Please design the plate that carries the load on a small belt slide. The datum is its centre, with x along the travel.

Four M5 wheel axles hang from it. Two are fixed, at x = ±20, y = +20.3 mm. The other two pass through turning collars, 7.13 mm across and 2.5 mm high, with eccentric bores 0.7 mm off their middle, centred at x = ±20, y = −20.3 mm. Spacers bear on the underside around all four, and 9 mm screw heads sit on top.

A belt 6 mm wide and 1.4 mm thick arrives along y = 0 from both ends. Each end loops round the plate and is tied back on itself, pulling with up to 64 N. The rail lies 2.5 mm below.

Loads of up to 50 N are fixed with M5 screws on a 10 mm grid. Two fixed end plates, 423.5 mm apart, stop this part at its edges, and I want at least 350 mm of travel between them. Use is indoors and dry; 400 a year.

Travel allows a length of 73.5 mm at most; I take 65 × 65 mm. The plate is 3 mm 6061-T6, laser-cut, then reamed and tapped, and anodised black.

The fixed axles get 5.2 mm holes. The collars get reamed 7.2 mm holes with a 0.3 mm lead-in underneath. As the collars are 2.5 mm high, the screw heads clamp the plate and not the collars. With the axle off centre, a head still laps the plate by 4.5 − 0.7 − 3.6 = 0.2 mm at the narrowest. The middle hole in each row is spare, for a single wheel.

Each belt slot is 9.5 × 3 mm with round ends that centre the belt. It leaves a 3 mm bar at the edge. Under 64 N that bar sees about 64 × 9.5 / 8 / 4.5 = 17 MPa. Only the middle pair of the six slots is used.

No nut fits in the 2.5 mm above the rail, so nine load holes are tapped M5. Their threads are only 3 mm deep. Load screws may reach at most 4.5 mm below the top face, which keeps them 1 mm off the rail. Two 25 mm long slots complete the pattern.

CAD program (build123d, mm):

```python
"""Carriage plate."""

from build123d import *

CELL = 20  # slot pitch, and the rail's width
V_MOUTH = 9.2
M5 = 5
M5_HOLE = 5.2
LEAD_IN = 0.3
WHEEL_D = 24
WHEEL_TREAD = 6
PRELOAD = 0.06  # the eccentrics squeeze each tyre into the V
WHEEL_Y = CELL / 2 + (WHEEL_D + WHEEL_TREAD - V_MOUTH) / 2 - PRELOAD
WHEEL_X = 20
COLLAR_HOLE = 7.2
PLATE_T, PLATE_R, GRID = 3, 3, 10
CARRIAGE_W = 65
LONG_SLOT_L = 25
BELT_SLOT_X, BELT_SLOT_L, BELT_SLOT_W = 28, 9.5, 3  # the round ends centre the belt
BELT_SLOT_PITCH = 2 * GRID
FIXED_HOLES = [(x, WHEEL_Y) for x in (-WHEEL_X, 0, WHEEL_X)]  # the middle hole of each row is spare, for a single wheel
COLLAR_HOLES = [(x, -y) for x, y in FIXED_HOLES]
LOAD_HOLES = [(0, 0), (-GRID, 0), (GRID, 0), (0, -GRID), (0, GRID), *[(x * GRID, y * GRID) for x in (-1, 1) for y in (-2, 2)]]

with BuildPart() as plate:
    with BuildSketch():
        RectangleRounded(CARRIAGE_W, CARRIAGE_W, PLATE_R)
        with GridLocations(2 * WHEEL_X, 0, 2, 1):
            SlotOverall(LONG_SLOT_L, M5_HOLE, rotation=90, mode=Mode.SUBTRACT)
        with GridLocations(2 * BELT_SLOT_X, BELT_SLOT_PITCH, 2, 3):
            SlotOverall(BELT_SLOT_L, BELT_SLOT_W, rotation=90, mode=Mode.SUBTRACT)
    extrude(amount=PLATE_T)
    with Locations(*FIXED_HOLES):
        Hole(M5_HOLE / 2)
    with Locations(*LOAD_HOLES):
        Hole(M5 / 2)
    with Locations(*[Location((x, y, 0), (180, 0, 0)) for x, y in COLLAR_HOLES]):
        CounterSinkHole(COLLAR_HOLE / 2, COLLAR_HOLE / 2 + LEAD_IN, counter_sink_angle=90)

result = plate.part
```
